Two links of a folding finger mechanism have to be kept a fixed distance apart. Their 3 mm steel pins are 23.5 mm apart, at (0, 0) and (23.5, 0), and both links, 4.7 mm thick, lie on the same side of this part. They must run against it without rubbing over their whole faces. The pins' plain shoulders are 10 mm long, of which 0.2 mm is end play. On one edge, a parallel bar in the same layer comes up to y −3.85 with the finger straight. It may touch only after at least 1° more, at y −3.46. The pull or push along the line of the pins reaches 62 N when the motor works against a stiff joint. The pins are greased, and 100 parts are needed each year for dry indoor use.

The load runs straight from pin to pin, so the part is a plain bar with round ends, printed flat in PLA with its layers along the pull. At 6.6 mm wide it stands 0.55 mm clear of the parallel bar.

The shoulders leave 5.1 mm for it. I divide that into a 4.7 mm body and a 0.4 mm boss round each hole. The neighbours then run on two small rings instead of the whole face.

The pull enters at the face and not at the bar's middle, about 2.5 mm off. Beside a hole, 62 N on 16.8 mm² give 4 MPa, and 62 × 2.5 = 155 N mm on 13 mm³ add 12. The total of 16 MPa compares with about 45 for printed PLA. The bending is the larger share, yet thickness helps no more than width, as it also moves the pull further from the bar's middle. The holes are reamed to 3.03 mm.

The model, in CadQuery:

```python
"""Short bar."""

import cadquery as cq

PITCH = 23.5                    # between the holes of a bar
BAR_W, BAR_T = 6.6, 4.7
EDGE = 0.3                      # chamfer on printed edges
THRUST_D, THRUST_T = 5.8, 0.4   # boss round each hole of this bar, on its upper face, on which the two links run
PIVOT_D = 3.03                  # reamed H7, here and in the links, and greased: 0.03 to 0.065 of play


def thrust_boss():
    return cq.Workplane(obj=cq.Solid.makeCone(THRUST_D / 2, THRUST_D / 2 - THRUST_T, THRUST_T))


holes = [(0, 0), (PITCH, 0)]

bar = (
    cq.Workplane("XY")
    .center(PITCH / 2, 0)
    .slot2D(PITCH + BAR_W, BAR_W)
    .extrude(BAR_T)
    .faces("|Z")
    .edges()
    .chamfer(EDGE)
)
for x, y in holes:
    bar = bar.union(thrust_boss().translate((x, y, BAR_T)))

# The upper rim of each pivot hole, where its screw enters, takes a lead-in; the other rim stays square, and bears.
bar = (
    bar.copyWorkplane(cq.Workplane("XY", origin=(0, 0, BAR_T + THRUST_T)))
    .pushPoints(holes)
    .cskHole(PIVOT_D, PIVOT_D + 2 * EDGE, 90)
)

result = bar
```
